The fixed axle of a wheel motor lies in a seat in the underside of an aluminium beam. Something has to hold it there and stop it turning.

Requirements, measured from the axle's centre:
- The axle is 15 mm thick, with a flat 6.5 mm below centre. The beam's underside is 6 mm below centre, so the flat stands 0.5 mm proud.
- The beam is 40 mm wide along the axle. It has one M5 thread on each side of the axle, 14 mm from centre.
- Motor torque reaches 9 N m either way. The robot's weight presses the axle into its seat.
- A brake begins 2.5 mm beyond the beam's side. There is 9 mm of room below the flat, besides screw heads.
- 4,000 a year.

A flat plate pressed on the axle's flat does both jobs. Two M5 screws at 5 kN each press with 10 kN. The flat is 7.5 mm wide, so before the axle can roll on its edge it resists 10,000 x 3.7 = 37 N m, four times the motor's peak.

The same force bends the plate across the 28 mm between the screws: 10,000 x 28 / 4 = 70,000 N mm. With 40 mm of width and 8 mm of thickness that is 164 MPa, within the 235 MPa of mild steel. At 6 mm it would be 292 MPa, and the plate would yield.

The outline is 44 x 40 mm, flush with the beam and clear of the brake. It is laser cut, drilled, tumbled to take off the burrs, and zinc plated.

The model, in CadQuery:

```python
"""Axle clamp. The axle runs along y. The top face, z = 8, bears on its flat, so z = 0 lies 14.5 below the axle's centre."""

import cadquery as cq

BOTH = (-1, 1)  # the two sides of the axle, along x
CLEAR = {3: 3.4, 4: 4.5, 5: 5.5, 6: 6.6, 8: 9}
CARRIER_W = 40
CLAMP_X, CLAMP_T = 14, 8

result = (
    cq.Workplane("XY")
    .box(44, CARRIER_W, CLAMP_T, centered=(True, True, False))
    .edges("|Z")
    .fillet(3)
    .faces(">Z")
    .workplane(origin=(0, 0, CLAMP_T))
    .pushPoints([(s * CLAMP_X, 0) for s in BOTH])
    .hole(CLEAR[5])
)
```
